- Job: clamp a cloth shoulder strap from below to a rigid mount on top of it. The mount anchors a pull cord of a lifting suit.
- The strap is 3 mm thick and 105 mm wide, and runs level for 68 mm over the shoulder.
- Datum: the start of that level stretch, on the strap's centreline. Four M4 countersunk screws (90 degree heads, 8.96 mm across) go up into the mount at 10 and 30 mm along, 38 mm to each side.
- The mount lies on the first 40 mm of the level stretch, counted from the back. Up to 37 mm along, its underside is hollow from 2.5 to 31.5 mm to each side of the centreline, and again from 44.5 mm to beyond the strap's edge.
- Below, a 6 mm foam pad is glued on, and it rests on the wearer's shoulder. Nothing hard may stand out toward it.
- The cord pulls down the back with 200 N at work and 600 N at worst. A separate strap to the front shares this.
- Four are needed a year.

The clamp has to hold the cloth at its screws and spread the mount's load over the shoulder, yet feel like nothing under the pad. So the plate covers the full level stretch, 68 × 105 mm, and is only 3 mm thick.

It doesn't grip the cloth over its whole width. The mount backs the cloth only in a 13 mm band at the screws on each side, in a 3 mm strip along its front edge and, far from any screw, along the middle. If the front strap took nothing, 600 N would put about 150 N on each screw's hole in the cloth. Load one hole in a scrap of the strap to that before the suit is worn.

The plate's 3 mm thickness is set by the screws. An M4 countersunk head is about 2.5 mm deep, so it sinks fully and leaves the pad's side flat.

Printing in PA12 powder suits four pieces a year, and forms the countersinks and pockets in one go. The four pockets, 28 × 26 mm and 1.5 mm deep, face the strap. They save weight and leave 4 mm ribs between them. Only the rib along the middle presses the cloth against the mount, over its first 40 mm; the cross rib, at 32 to 36 mm along, lies under the mount's hollows. The pockets end 28 mm from the centreline, well inside the screws at 38 mm, so the material under the heads stays solid. The outer corners have a 6 mm radius.

The model, in build123d:

```python
"""Shoulder spreader. Clamps the strap to the mount; the screws' heads lie sunk in it, over the pad.

z = 0 is the pad's side; the strap lies on z = 3.
"""

from build123d import *

CLEAR = {2: 2.4, 2.2: 2.6, 2.9: 3.4, 3: 3.4, 4: 4.5, 5: 5.5, 6: 6.6}  # clearance holes by screw
SUNK_HEAD = 8.96  # ISO 10642 M4
STRAP_W = 105
STRAP_TOP = 68
SADDLE_SCREWS = [(x, y) for x in (10, 30) for y in (-38, 38)]  # on the strap's top
SPREADER_T = 3
FLIP = Rot(180, 0, 0)


def shoulder_pad_flat():
    with BuildSketch() as flat:
        with Locations((STRAP_TOP / 2, 0)):
            RectangleRounded(STRAP_TOP, STRAP_W, 6)
    return flat.sketch


with BuildPart() as spreader:
    extrude(shoulder_pad_flat(), SPREADER_T)
    with BuildSketch(Plane.XY.offset(SPREADER_T)):  # pockets toward the strap
        with Locations((STRAP_TOP / 2, 0)):
            with GridLocations(STRAP_TOP / 2 - 2, 30, 2, 2):
                RectangleRounded(STRAP_TOP / 2 - 6, 26, 4)
    extrude(amount=-SPREADER_T / 2, mode=Mode.SUBTRACT)
    with Locations(*[Pos(x, y, 0) * FLIP for x, y in SADDLE_SCREWS]):
        CounterSinkHole(CLEAR[4] / 2, SUNK_HEAD / 2, SPREADER_T, 90)

result = spreader.part
```
